- Sets the bend angle of a hand-worked folder: it turns with the leaf's journal until it meets a fixed stop screw.
- The operator shifts it to any angle on the plain 30 mm journal and locks it with one hex key.
- Datum: the journal's outer end. A 30 mm circlip, 39 mm across its lugs, sits with its inner face 4.5 mm inboard, and keeps the part on when slack. Nothing should protrude past the datum.
- A scale ring, 52 mm across, ends 30.5 mm inboard.
- The stop screw's M10 tip lies 44 mm from the journal's axis and 22 mm inboard, and points along the part's path.
- Worst load: a full pull of 320 N m with nothing left to bend.
- 500 a year, in an unheated shop.

Any angle, one key: that calls for a slit clamp instead of holes or teeth. It is milled from a block of 42CrMo4: a ring 70 mm across and 30 mm long, with an ear that reaches 64 mm from the axis.

The ear does two jobs. Its flank meets the stop screw with 320 / 0.044 = 7.3 kN. It also carries the M10 clamp screw at 53 mm, where the long arm multiplies the squeeze. The 2 mm slit leaves each half 13 mm thick. Beside the ring, 7.3 kN on a 9 mm arm bends that half with about 83 N/mm².

Holding 320 N m at a friction of 0.15 takes roughly 71 kN on the journal, or 23 kN in the screw. An M10 of class 8.8 can give that, but the ring's own stiffness takes a share, so slip has to be tested.

That screw settles the steel: 23 kN on an 18 mm arm bends each half beside the ring with about 525 N/mm², and the stop brings the half that it meets to about 608, while C45 yields at about 340. So the block is 42CrMo4, hardened and tempered to a yield point of at least 800 N/mm², 1.3 times that stress. This is done before milling, because a slit ring would warp in the quench.

A recess 42 mm across and 5 mm deep hides the circlip, and the journal ends flush with the face. A low hub, 56 mm across, faces the scale.

The model, in CadQuery:

```python
"""Stop collar. A slit ring whose ear meets the stop screw.

Milled from 42CrMo4, hardened and tempered to a yield point of at least 800 N/mm2: the clamp screw bends the ear hard.

The origin lies on the journal's axis in the hub's face, 30 mm inboard of the journal's outer end; z points outboard."""

import cadquery as cq

END_PLAY = 0.5
BROAD_EDGE = 2
SCREW_D = 10
SCREW_HOLE = 11
PIN_END = 4.5
JOURNAL_D = 30
COLLAR_D = 70
COLLAR_W = 30
COLLAR_HUB_D = 56
COLLAR_HUB_W = 2
COLLAR_RECESS_D, COLLAR_RECESS_DEEP = 42, PIN_END + END_PLAY  # for the circlip
EAR_L = 64
EAR_T = 28
EAR_ROOT_R = 8.5
SLIT = 2
EAR_SCREW_R, EAR_SCREW_IN = 53, 13

base = cq.Workplane("XY", origin=(0, 0, COLLAR_HUB_W))
ear = base.box(EAR_L, EAR_T, COLLAR_W - COLLAR_HUB_W, centered=(False, True, False))
hub = cq.Workplane("XY").circle(COLLAR_HUB_D / 2).extrude(COLLAR_HUB_W)

collar = (
    base.circle(COLLAR_D / 2)
    .extrude(COLLAR_W - COLLAR_HUB_W)
    .union(ear)
    .edges("|Z")
    .edges("<X")
    .fillet(EAR_ROOT_R)
    .faces(">Z")
    .edges()
    .chamfer(BROAD_EDGE)
    .union(hub)
    .faces(">Z")
    .workplane(origin=(0, 0, COLLAR_W))
    .cboreHole(JOURNAL_D, COLLAR_RECESS_D, COLLAR_RECESS_DEEP)
)

slit = cq.Workplane("XY").box(EAR_L, SLIT, COLLAR_W, centered=(False, True, False))
ear_screw = cq.Workplane("XZ", origin=(EAR_SCREW_R, 0, EAR_SCREW_IN))
screw_thread = ear_screw.circle(SCREW_D / 2).extrude(EAR_T, both=True)
screw_clearance = ear_screw.circle(SCREW_HOLE / 2).extrude(-EAR_T)

result = collar.cut(slit).cut(screw_thread).cut(screw_clearance)
```
